- Bottom of a drone's battery pack: carries 9.8 kg of cells and rests on the aircraft.
- Datum: centre of the case's lower edge; x outward, z up.
- Case inside: x −42 to 43.8, y ±116.05. Tapping screws, 2.2 × 6.5 mm, come through both 1.2 mm end walls at x 0, z 12 and 36.
- Cells begin at z 16 on a 3 mm foam pad and end at y ±108.5.
- Between cells and end walls there is a space 36 mm wide up to z 40.5.
- Rest: a 16 mm tube along y at x −35, top at z −3.
- A rubber foot, 10 × 56 mm, is bonded under the outer edge.
- The case's back, outer face at x −45, has a notch 11 × 9.5 mm in the middle of its lower edge. A 5 mm lock pin passes there as the pack slides down, nominally 0.5 mm clear.
- 3 g in rough landings; 120 a year.

The cells press on the whole floor, but the tube supports it only near the ends. So the floor is a 13 mm deep ribbed plate: a 2 mm skin on top, with ribs below that carry the load lengthwise. At 3 g the cells weigh 288 N. Over 216 mm that bends the floor with 7.8 N m and gives about 16 MPa in the ribs, well within what PA12 bears. The tube lies under the back edge, so the case has to take the tilt.

Two pads, 3 mm high, reach down to the tube. A flat land takes the rubber foot.

At each end a tongue 35 mm wide and 6.5 mm thick rises into the space beside the cells, so that the second screw has something to hold. The screw holes are blind toward the cells. The tongues taper at the tip and the plate has 0.3 mm of play at each end, so it slides in from below.

A small bevelled lug fills the notch in the back and turns aside a lock pin that stands out too far. Printing forms ribs, tongues and lug in one piece.

CAD program (CadQuery, mm):

```python
"""Pack floor. Here z counts from the ground: the case's lower edge, the brief's z 0, is at 195. x and y are as in the brief, but the legs' x, and so BRACE_END.x, counts from the drone's middle; the brief's x 0 is at PACK_X there."""

import cadquery as cq

PILOT = {2.2: 1.7, 2.9: 2.3}  # holes for thread-forming screws
LEG_D = 18
LEG_AT, KNEE_Z = 175, 256
SKID_X, SKID_Y = 273, 331
BRACE_D = 16
BRACE_Z = 184
SKID_PATH = [cq.Vector(LEG_AT, -LEG_AT, KNEE_Z), cq.Vector(SKID_X, -SKID_Y, LEG_D / 2)]
LEG_WAY = (SKID_PATH[1] - SKID_PATH[0]).normalized()
BRACE_END = SKID_PATH[0] + LEG_WAY * ((BRACE_Z - KNEE_Z) / LEG_WAY.z)
PACK_X = 238.5
CASE_W = 90
CASE_L = 234.5
CASE_Z = (195, 470)
CASE_T = 1.2
BACK_T = 3
CASE_SCREWS = [(0, 207), (0, 231), (0, 374), (0, 396), (-5, 412), (5, 412)]
CELL_Z = 211
FLOOR_Z = CELL_Z - 3
FOOT, RAMP = (10, 56, 6), (10, 9)
PACK_PLAY, PACK_LEAD = 0.3, 1.5  # the floor has this play at each end of the case, and this lead-in
TONGUE_W, TONGUE_T, TONGUE_Z, TONGUE_TAPER = 35, 6.5, (235, 381), 3  # the floor's tongues end at z 235 and stand 0.75 clear of the cells; 381 is for a like plate at the top of the pack


def around(size, middle=0):
    return middle - size / 2, middle + size / 2


def block(x, y, z):
    """A box between the given bounds."""
    return (
        cq.Workplane("XY")
        .box(abs(x[1] - x[0]), abs(y[1] - y[0]), abs(z[1] - z[0]))
        .translate((sum(x) / 2, sum(y) / 2, sum(z) / 2))
    )


CASE_X, CASE_Y = CASE_W / 2, CASE_L / 2
ROOM_X, ROOM_Y = (BACK_T - CASE_X, CASE_X - CASE_T), CASE_Y - CASE_T  # inside the case
INSIDE_Y = ROOM_Y - PACK_PLAY  # the floor's ends
CELLS_X = sum(ROOM_X) / 2


def pack_insert(back, front, tip):
    """A plate that fills the case's section, with a tongue at each end. Its front goes in first, led by the tongues' tapered tips."""
    plate = (
        cq.Workplane("XY", origin=(CELLS_X, 0, back))
        .box(ROOM_X[1] - ROOM_X[0] - 0.4, 2 * INSIDE_Y, front - back, centered=(True, True, False))
        .edges("|Z")
        .fillet(3)
        .faces(">Z")
        .edges()
        .chamfer(PACK_LEAD)
    )
    root, knee, inner = front - PACK_LEAD, tip - TONGUE_TAPER, INSIDE_Y - TONGUE_T
    tongue = [(INSIDE_Y, root), (INSIDE_Y, knee), (INSIDE_Y - PACK_LEAD / 2, tip), (inner + PACK_LEAD, tip), (inner, knee), (inner, root)]
    for s in (1, -1):
        plate = plate.union(
            cq.Workplane("YZ").polyline([(s * y, z) for y, z in tongue]).close().extrude(TONGUE_W / 2, both=True)
        )
    return plate


seat = BRACE_END.x - PACK_X
floor = pack_insert(CASE_Z[0], FLOOR_Z, TONGUE_Z[0])

# ribs carry the cells to the ends
floor = floor.cut(
    cq.Workplane("XY", origin=(CELLS_X, 0, CASE_Z[0]))
    .rarray(27.5, 52, 3, 4)
    .rect(24.5, 50)
    .extrude(FLOOR_Z - CASE_Z[0] - 2)
)

for s in (1, -1):
    floor = floor.union(
        block((ROOM_X[0] + 0.2, seat + 12), (s * (ROOM_Y - 3), s * (ROOM_Y - 13)), (BRACE_Z + BRACE_D / 2, CASE_Z[0]))
    )  # pads rest on the tube

floor = (
    floor
    .union(block((ROOM_X[1] - FOOT[0], ROOM_X[1] - 0.2), around(FOOT[1]), (CASE_Z[0], CASE_Z[0] + 2)))  # land for the foot
    .union(block((ROOM_X[0] + 0.2, ROOM_X[0] + 6), around(RAMP[0] + 4), (CASE_Z[0], FLOOR_Z - PACK_LEAD)))
    .union(block((-CASE_X, ROOM_X[0] + 1), around(RAMP[0]), (CASE_Z[0], CASE_Z[0] + RAMP[1])))
    .cut(
        cq.Workplane("XZ")
        .polyline([(-CASE_X, CASE_Z[0]), (ROOM_X[0] + 1.5, CASE_Z[0]), (-CASE_X, CASE_Z[0] + RAMP[1] - 1)])
        .close()
        .extrude(RAMP[0] / 2, both=True)
    )
)

for s in (1, -1):
    floor = floor.cut(
        cq.Workplane("XZ", origin=(0, s * INSIDE_Y, 0))
        .pushPoints(CASE_SCREWS)
        .circle(PILOT[2.2] / 2)
        .extrude(s * (TONGUE_T - 0.9))
    )

result = floor
```
